Lower end of the ultrafilter on a benchtop water purifier: it supports the fibre bundle, lets the filtered water out and carries a clear bell that shields the stream. 500 a year are needed.

Depths run down from the joint with the filter's PC shell. The shell is 28 mm across and has a tongue, 23.6 mm inside and 25.8 mm outside, that goes 1.2 mm into this part; the joint is permanent.

The bundle is potted in a plug 23.3 mm across and 8 mm high, its top level with the joint. Water presses on it from above at 3 bar, 9 bar at proof. Below the plug the outlet is open.

The bell's neck begins 14 mm down with a 13.5 mm bore and narrows to 13.0 mm at 26 mm. It should sit straight, stay on by friction and come off by hand at about 15 N. Its lower rim is 65 mm down, and the water must leave well inside it.

Expect ultrapure water inside and ethanol wipes outside.

PC welds to the PC shell, so the cap is moulded in it as one round piece that leaves the tool along its axis. Only the O-ring groove would lock in the tool; it is turned afterwards.

The skirt is 28 mm across with a 2.2 mm wall, stepped at the top for the tongue. Inside, 8 mm down, a ledge carries the plug. At proof the water pushes with 0.9 x π x 11.65² = 384 N, which is 6.4 MPa on the ledge's 60 mm² even if the glue carries nothing. A funnel below collects the water into a bore of about 8 mm.

The spigot starts at 13.3 mm and tapers like the bell's neck. About 0.1 mm a side keeps the bell straight. An 11 x 1.5 mm O-ring sits in a groove 2 mm wide; the bell leaves it 1.21 mm, a squeeze of 19%, and that friction holds the bell. Under the groove 1.5 mm of wall remains.

The spigot ends 30 mm down, 35 mm above the bell's rim.

The model, in CadQuery:

```python
"""Filter cap. Heights run up from the bench; the joint with the shell, from which the brief counts down, is at CAP_Z."""

import cadquery as cq

FILTER_D = 28
FILTER_WALL = 2.2
SPIGOT_D = 13.3
CAP_Z = 418
CAP_H = 10
NECK_Z = 404
SPIGOT_Z = 388
BELL_RING = (11, 1.5)
GROOVE_Z = 400.7
GROOVE = 2
TONGUE = 1.2


def cap_shot():
    r, spigot, floor = FILTER_D / 2, SPIGOT_D / 2, CAP_Z - CAP_H
    profile = [
        (r, CAP_Z), (r - 0.2, floor + 1), (r - 1.2, floor), (spigot + 2.5, floor - 1),
        (spigot, NECK_Z), (spigot - 0.3, SPIGOT_Z + 1), (spigot - 1, SPIGOT_Z),
        (3.7, SPIGOT_Z), (4, NECK_Z), (spigot + 1.6, floor + 0.9), (r - 3.2, floor + 1.4), (r - 3.2, floor + 2),
        (r - FILTER_WALL - 0.1, floor + 2), (r - FILTER_WALL, CAP_Z - TONGUE), (r - 1.1, CAP_Z - TONGUE), (r - 1.05, CAP_Z),
    ]
    return cq.Workplane("XZ").polyline(profile).close().revolve(360, (0, 0), (0, 1))


def make_filter_cap():
    """An O-ring in the spigot's groove grips the bell"""
    groove = make_round(FILTER_D, GROOVE, BELL_RING[0]).translate((0, 0, GROOVE_Z))
    return cap_shot().cut(groove)


def make_round(d, height, hole):
    """A flat ring that stands on z = 0; it cuts the O-ring's groove"""
    return cq.Workplane("XY").circle(d / 2).circle(hole / 2).extrude(height)


result = make_filter_cap()
```
